Two sliding bars set the hip width of a walking trainer. They lie in channels milled into the face of a crossbar, and this part shuts that face. The datum is the middle of the face, which is 260 long and 45 high.

Needs:
- Hold in both bars, each 28 high, in channels that run from 18 to 130 mm either side of the middle. At least 62 mm of a bar is always inside.
- Withstand a bar that twists about its length with 92 N m.
- Use the crossbar's threads: twelve M3 at heights ±17.5, at 48, 76 and 123 either side.
- Let through eight M4 at heights ±18.3, at 22 and 102 either side. They hold a battery pack whose flat back lies on this part, so nothing may stand proud.
- Twenty a year.

It looks like a lid, but it is the fourth wall of both channels. A twisting bar presses one edge against it and the other against the channel's floor, about 19 mm apart: 92 / 0.0187 = 4.9 kN. Some 3.8 kN of that goes to the nearer row of screws, 8 mm away.

Over the 62 mm that a bar always fills, a 3 mm plate then sees about 31,000 / (62 × 3² / 6) = 330 MPa. Alloys 5052 and 6061 would yield, so I take 7075. Two M3 of class 10.9 stand in that row beside the bar's end, and the pack's M4 helps them.

The M3 heads are sunk 1.7 deep, which keeps the back flat for the pack and leaves 1.3 mm of metal under them. The rest follows the crossbar: 260 by 45 with 2 mm corners, cut by laser, then countersunk.

The part in FreeCAD (millimetres):

```python
"""Crossbar cover. X is up and Y runs along the crossbar. Z 0 lies on the crossbar's face, Z -3 against the pack."""

import FreeCAD as App
import Part
from FreeCAD import Vector

CLEAR = {2: 2.4, 3: 3.4, 4: 4.5, 5: 5.5, 6: 6.6, 8: 8.4}
SINK = {d: 2.24 * d for d in (3, 4, 5)}  # ISO 10642 heads


def grid(xs, ys):
    return [(x, y) for x in xs for y in ys]


def both(*sizes):
    return [side * size for size in sizes for side in (-1, 1)]


LINK_W = 45
COVER_T = 3
RAIL = 17.5  # the covers' screws, from the middle
CROSSBAR = 260
CROSS_COVER_SCREWS = grid(both(RAIL), both(48, 76, 123))
PACK_SCREWS = grid(both(18.3), both(22, 102))


def drill(shape, at, d, sink=0):
    start = -COVER_T
    shape = shape.cut([Part.makeCylinder(d / 2, COVER_T, Vector(x, y, start)) for x, y in at])
    if sink:
        shape = shape.cut([Part.makeCone(sink / 2, d / 2, (sink - d) / 2, Vector(x, y, start)) for x, y in at])
    return shape


flat = Part.makeBox(LINK_W, CROSSBAR, COVER_T, Vector(-LINK_W / 2, -CROSSBAR / 2, -COVER_T))
flat = flat.makeFillet(2, [e for e in flat.Edges if abs(e.Length - COVER_T) < 1e-6])
flat = drill(flat, CROSS_COVER_SCREWS, CLEAR[3], sink=SINK[3])
flat = drill(flat, PACK_SCREWS, CLEAR[4])

result = flat
Part.show(result)
```
